Design the large gear between a servo motor and the hollow reducer that turns a robot arm on its base.

The motor's pinion has 22 teeth of module 1.5, 20° pressure angle, and is 17 mm wide. Its axis is 82.5 mm from the reducer's. It turns at up to 4,900 rpm and gives 4.8 N m rated, 14.3 N m at the peak, both ways.

Your gear sits on the reducer's input: a flange 92 mm across with a 65.96 mm spigot 6 mm high, then a neck of 64 mm. The flange has six M5 threads on an 80 mm circle. A bearing sits at the end of the neck, 17 mm above the flange's face, and nothing of yours may reach it. Cables pass through the middle. The gears run in grease, and the arm reverses all day. We build 300 robots a year.

The centre distance asks for 2 × 82.5 / 1.5 − 22 = 88 teeth, a ratio of 4.

At the peak the tooth force is 14.3 / 0.0165 = 870 N. With a 15 mm face the contact stress is about 190 × 2.5 × √(870 / (15 × 33) × 5/4) = 700 N/mm², too much for soft steel under constant reversing. So the gear is hobbed from 16MnCr5 and case hardened. Bending is mild: 870 / (15 × 1.5) × 2.3 = 89 N/mm². The pinion is 2 mm wider, so the whole face stays in mesh if the two sit slightly off.

The bore is ground to 66 mm after hardening, so that it centres on the spigot. Six holes of 5.5 mm have 10 mm recesses, 5 deep, which sink the M5 heads flush and leave the 2 mm under the bearing free. The teeth are thinned by 0.08 mm for backlash.

The part in build123d (millimetres):

```python
"""J1 wheel."""

import math
from typing import NamedTuple
from build123d import *

Z = Vector(0, 0, 1)
LEAD_IN = 0.5
PITCH = {3: 0.5, 4: 0.7, 5: 0.8, 6: 1, 8: 1.25, 10: 1.5, 12: 1.75, 32: 1.5}
TAP_DRILL = {3: 2.5, 4: 3.3, 5: 4.2, 6: 5, 8: 6.8, 10: 8.5, 32: 30.5}
CLEARANCE = {3: 3.4, 4: 4.5, 5: 5.5, 6: 6.6, 8: 9, 10: 11, 12: 13.5}
COUNTERBORE = {3: 6.5, 4: 8, 5: 10, 6: 11, 8: 15, 10: 18, 12: 20}
WASHER = {5: (5.3, 10, 1), 8: (8.4, 16, 1.6), 10: (10.5, 20, 2)}  # ISO 7089: bore, across, thick
DRILL_POINT = 140


class Holes(NamedTuple):
    """Like holes: their mouths, the way out of the metal, and "drill", "tap", "ream", "sink" (flat floor) or "seat" (bored, with a lead-in)."""
    at: list
    out: Vector
    d: float
    depth: float
    kind: str = "drill"
    fine: float = 0  # a thread's pitch, if it isn't the coarse one

    @property
    def drilled(self):
        return self.depth + {"tap": 1.5 * PITCH.get(self.d, 0) + 0.3, "ream": 1}.get(self.kind, 0)

    @property
    def drill_d(self):
        if self.kind == "tap":
            return self.d - self.fine if self.fine else TAP_DRILL[self.d]
        return self.d - 0.2 * (self.kind == "ream")


class Screws(NamedTuple):
    """Like screws: where their heads bear, the way they come out, and how much they clamp before the thread."""
    at: list
    out: Vector
    m: int
    length: int
    grip: float
    standard: str = "ISO4762"
    recess: tuple = ()  # for the head: high, and across if it is not the standard counterbore
    washer: bool = False  # it lies under the head, and is part of the grip

    def clear(self):
        return Holes(self.at, self.out, CLEARANCE[self.m], self.grip + 0.6)

    def sink(self):
        height, d, *_ = *self.recess, WASHER[self.m][1] + 0.5 if self.washer else COUNTERBORE[self.m]
        return Holes([p + self.out * height for p in self.at], self.out, d, height + (WASHER[self.m][2] if self.washer else 0), "sink")

    def thread(self, through=None):
        depth = through + 2.2 * PITCH[self.m] if through else self.length - self.grip + 1.6 * PITCH[self.m]
        return Holes([p - self.out * self.grip for p in self.at], self.out, self.m, round(depth, 1), "tap")


def polar(r, angle):
    return r * math.cos(math.radians(angle)), r * math.sin(math.radians(angle))


def ring(count, circle, first=0, about=(0, 0)):
    return [(about[0] + u, about[1] + v) for u, v in (polar(circle / 2, first + 360 * k / count) for k in range(count))]


def on_z(z, spots):
    return [Vector(x, y, z) for x, y in spots]


def stepped(start, *steps, bore=False):
    """A turned line of (radius, z) through steps of (diameter, end), with a lead-in on every outer corner."""
    way, line, z = (1 if bore else -1), [], start
    for k, (d, end) in enumerate(steps):
        r = d / 2
        first, last = (not 0 <= j < len(steps) or way * (steps[j][0] - d) > 2 * LEAD_IN for j in (k - 1, k + 1))
        line += [(r + way * LEAD_IN, z), (r, z + LEAD_IN)] if first else [(r, z)]
        line += [(r, end - LEAD_IN), (r + way * LEAD_IN, end)] if last else [(r, end)]
        z = end
    return line


MODULE = 1.5
WHEEL_TEETH = 88
BACKLASH = 0.08
WHEEL_WIDTH = 15
WHEEL_BORE = 66
WHEEL = (stepped(0, (MODULE * (WHEEL_TEETH + 2), WHEEL_WIDTH)), stepped(0, (WHEEL_BORE, WHEEL_WIDTH), bore=True))
WHEEL_SCREWS = Screws(on_z(10, ring(6, 80)), Z, 5, 16, 10, recess=(5,))
GLAND_M = 32


def outline(points, radius=0):
    """A sketch through corners (u, v) or (u, v, radius)."""
    with BuildSketch() as sketch:
        with BuildLine():
            Polyline(*[p[:2] for p in points], close=True)
        make_face()
        for u, v, *own in points:
            if r := (own[0] if own else radius):
                fillet(sketch.vertices().sort_by_distance((u, v, 0))[0], r)
    face = sketch.face()
    return face if face.normal_at().Z > 0 else -face


def turned(outside, inside=None):
    """A solid of revolution about z between two lines of (radius, z); solid to the axis if there is no inside."""
    back = inside[::-1] if inside else [(0, outside[-1][1]), (0, outside[0][1])]
    points = [p for k, p in enumerate(outside + back) if p != (outside + back)[k - 1]]
    with BuildPart() as solid:
        revolve(Plane.XZ * outline(points), Axis.Z)
    return solid.part


def cut(*groups, place=Location()):
    """Takes holes and seats out of the piece that is being built."""
    tools = []
    for holes in groups:
        r, core = holes.d / 2, holes.drill_d / 2
        line = {"seat": [(r + LEAD_IN, 0), (r, -LEAD_IN)]}.get(holes.kind, [(r, 0)]) + [(r, -holes.depth)]
        if holes.kind in ("drill", "tap", "ream") and holes.d < GLAND_M:
            line += [(core, -holes.depth), (core, -holes.drilled), (0, -holes.drilled - core / math.tan(math.radians(DRILL_POINT / 2)))]
        tool = turned([(line[0][0], 0.5 * (holes.kind != "sink")), *line])
        tools += [place * Plane(p, z_dir=holes.out).location * tool for p in holes.at]
    add(tools, mode=Mode.SUBTRACT)


def involute_flank(teeth, module, thinner):
    """Points (radius, half angle of the tooth in degrees) from the root to the tip."""
    pitch = module * teeth / 2
    base, root, tip = pitch * math.cos(math.radians(20)), pitch - 1.25 * module, pitch + module
    roll = lambda r: math.tan(a := math.acos(min(base / r, 1))) - a
    half = (math.pi * module / 2 - thinner) / (2 * pitch) + roll(pitch)
    start = max(base, root)
    return [(r, math.degrees(half - roll(r))) for r in [root] * (root < base) + [start + (tip - start) * k / 4 for k in range(5)]]


def gear_outline(teeth):
    flank = involute_flank(teeth, MODULE, BACKLASH)
    rising, falling = ([polar(r, way * a) for r, a in flank] for way in (-1, 1))
    with BuildLine() as tooth:
        for side in (rising, falling):
            ThreePointArc(side[-5], side[-3], side[-1])
            if len(side) > 5:
                Line(side[0], side[1])
        ThreePointArc(rising[-1], polar(flank[-1][0], 0), falling[-1])
        ThreePointArc(falling[0], polar(flank[0][0], 180 / teeth), polar(flank[0][0], 360 / teeth - flank[0][1]))
    return Face(Wire([edge.rotate(Axis.Z, 360 * k / teeth) for k in range(teeth) for edge in tooth.edges()]))


with BuildPart() as wheel:
    extrude(gear_outline(WHEEL_TEETH), WHEEL_WIDTH, dir=Z)
    add(turned(*WHEEL), mode=Mode.INTERSECT)
    cut(WHEEL_SCREWS.sink(), WHEEL_SCREWS.clear())

result = wheel.part
```
